Loose semiconductor stacks must be located on a metal base, and their clamp plate stopped 21.3 mm above it, where its springs have the right force. From the centre of the base's top face, beds 30 mm across and 1 mm high stand at (±19, 0), under ceramics 34 mm across and 1.5 mm thick; rings of the same diameter reach down to 5.1 mm. Live straps, on mains up to 480 V, with up to 1600 V peak between them and under silicone gel, run from 2.5 mm up: 17 mm wide between the stacks, 18.5 mm wide out to a riser centred on x = 42.3, and 17 mm wide sideways at x = 12.6 and -12.6 to risers whose outer faces are at y = 20.5 and -20.5. Earthed M4 screws at (±28, ±18.5) and (0, ±13) pass through, each to leave 0.85 kN on the stop. The housing, 64.1 x 45.1 mm inside at its foot, with necks 20.6 mm wide that reach x = 43.5 and -43.7 from corners rounded to 7.5 mm, needs locating too; parts run hot, and 30,000 a year are made.

Locating, insulating and stopping the plate all happen around the same straps, so one moulding does all three. Glass-filled PPS bears the heat and the load.

A floor 0.9 mm thick has 30.3 mm holes for the beds. It lies 0.1 mm below the ceramics, so they rest on metal. It also runs under the wide strap as a tongue. Walls about 1.3 mm thick, with their tops 7 mm above the base, follow ceramics, rings and straps with about 0.25 mm of play at the top.

Six hollow posts sleeve the screws and stop the plate. Bore and outside both widen toward the base, so the wall stays 1.1 mm thick. At the top, 0.85 kN on 18 mm² is 47 MPa. That holds only if the screws get their final 2.2 N m after the press that squeezes the springs has let go. They are now tightened to it under the press, which misses the need: about 2.4 kN stays on each post, or 134 MPa, under which hot PPS would creep badly. The order must change: run the screws down lightly under the press, let it go, then tighten them to 2.2 N m. Some creep is likely, so the screws must be locked.

The posts stand on feet 7.7 mm square. The corner feet measure 63.7 x 44.7 mm overall and locate the housing. Two upright backs stand behind the risers and keep those square; with their draft, the gap grows from about 0.3 mm at the top of the walls to 0.5 mm at the backs' upper ends.

CAD program (build123d, mm):

```python
"""Stack frame. Fits round the beds and locates ceramics, straps and centring rings. Its posts sleeve the screws and stop the clamp plate;
their feet key the housing at its corners, and two backs keep the risers square.
z = 0 is the base's underside, 8 below the top face from which the brief measures."""

from math import radians, tan
from build123d import *

BASE_T = 8
BED_D, BED_H = 30, 1  # a raised bed, which the ceramic overhangs: 3.5 of creepage round its rim
CORNER_R = 0.8
DRAFT = 1
LEAN = tan(radians(DRAFT))
STRAP_T = 2
STRAP_W = 17
STRAP_PLAY = 0.3
PAD_W = 18.5
POLE_X = 18
RISER_Y = 19.5
JOG = 5.4
SLOT_W = STRAP_T + STRAP_PLAY
RISER1_X = 42.3
STACK_X = 19
CERAMIC_D, CERAMIC_T = 34, 1.5
FOOT_T = 1.9
CHIP_T = 2
BLOCK_H = 4
DISC_T = 1
INSULATOR_T = 1.5
THRUST_T = 2
CONE_T = 2
CONE_RISE = 0.22
RING_PLAY = 0.15
BED_Z = BASE_T + BED_H
FOOT_Z = BED_Z + CERAMIC_T
CHIP_Z = FOOT_Z + FOOT_T
DISC_Z = CHIP_Z + CHIP_T
BLOCK_Z = DISC_Z + DISC_T
UPPER_Z = BLOCK_Z + BLOCK_H
INSULATOR_Z = UPPER_Z + STRAP_T
THRUST_Z = INSULATOR_Z + INSULATOR_T
CONE_Z = THRUST_Z + THRUST_T
PLATE_Z = CONE_Z + 2 * (CONE_T + CONE_RISE)
SCREW_X = 28
SCREW_Y = 18.5
MIDDLE_Y = 13
SCREW_HOLE = 4.3
SCREWS = [(side * x, side * y) for side in (1, -1) for x, y in ((-SCREW_X, SCREW_Y), (0, MIDDLE_Y), (SCREW_X, SCREW_Y))]
FRAME_FLOOR, FRAME_WALL, FRAME_Z, FRAME_PLAY = 0.9, 1.3, 15, 0.25
POST_D, POST_FOOT, BACK_T, BACK_Z, TONGUE_W = 6.8, 7.7, 1.7, 27, 20
ON_FLOOR = (Align.CENTER, Align.CENTER, Align.MIN)


def level(z):
    return Plane.XY.offset(z)


def drafted(outline, start, end, draft=DRAFT):
    """An outline drawn from one height to another, narrowing by the mould's draft."""
    face = outline.face().moved(Location((0, 0, start)))
    return Solid.extrude_taper(face if face.normal_at().Z * (end - start) > 0 else -face, (0, 0, end - start), draft)


def span(x0, x1, width):
    with BuildSketch() as strip, Locations(((x0 + x1) / 2, 0)):
        Rectangle(x1 - x0, width)
    return strip.sketch


def nests(margin):
    """The outlines of both stacks, of the link between them and of the straps that leave them sideways."""
    with BuildSketch() as stack, Locations((STACK_X, 0)):
        Circle(CERAMIC_D / 2 + margin)
    with BuildSketch() as lane, Locations((POLE_X - JOG, 0)):
        Rectangle(STRAP_W + 2 * margin, RISER_Y + STRAP_T / 2 + margin, align=(Align.CENTER, Align.MIN))
    return [span(-STACK_X, STACK_X, STRAP_W + 2 * margin), *[Rot(0, 0, turn) * nest.sketch for nest in (stack, lane) for turn in (0, 180)]]


floor = BASE_T + FRAME_FLOOR
with BuildSketch() as foot:
    RectangleRounded(POST_FOOT, POST_FOOT, CORNER_R)
with BuildSketch() as back, Locations((POLE_X - JOG, RISER_Y + SLOT_W / 2)):
    Rectangle(STRAP_W, BACK_T, align=(Align.CENTER, Align.MIN))
post_h = PLATE_Z - BASE_T
taper = post_h * LEAN / 2
with BuildPart() as frame:
    add([drafted(nest, BASE_T, FRAME_Z) for nest in nests(FRAME_PLAY + FRAME_WALL)])
    add(drafted(span(STACK_X, RISER1_X, TONGUE_W), BASE_T, floor))
    with PolarLocations(0, 2):
        add(drafted(back.sketch, BASE_T, BACK_Z))
    with Locations(*SCREWS):
        add(drafted(foot.sketch, BASE_T, FRAME_Z))
        with Locations(level(BASE_T)):
            Cone(POST_D / 2, POST_D / 2 - taper, post_h, align=ON_FLOOR)
            Cone(SCREW_HOLE / 2 + taper, SCREW_HOLE / 2, post_h, align=ON_FLOOR, mode=Mode.SUBTRACT)
    add([drafted(nest, FRAME_Z, floor) for nest in [*nests(FRAME_PLAY), span(STACK_X, RISER1_X, PAD_W + 2 * FRAME_PLAY)]], mode=Mode.SUBTRACT)
    with GridLocations(2 * STACK_X, 0, 2, 1):
        Hole(BED_D / 2 + RING_PLAY)

result = frame.part
```
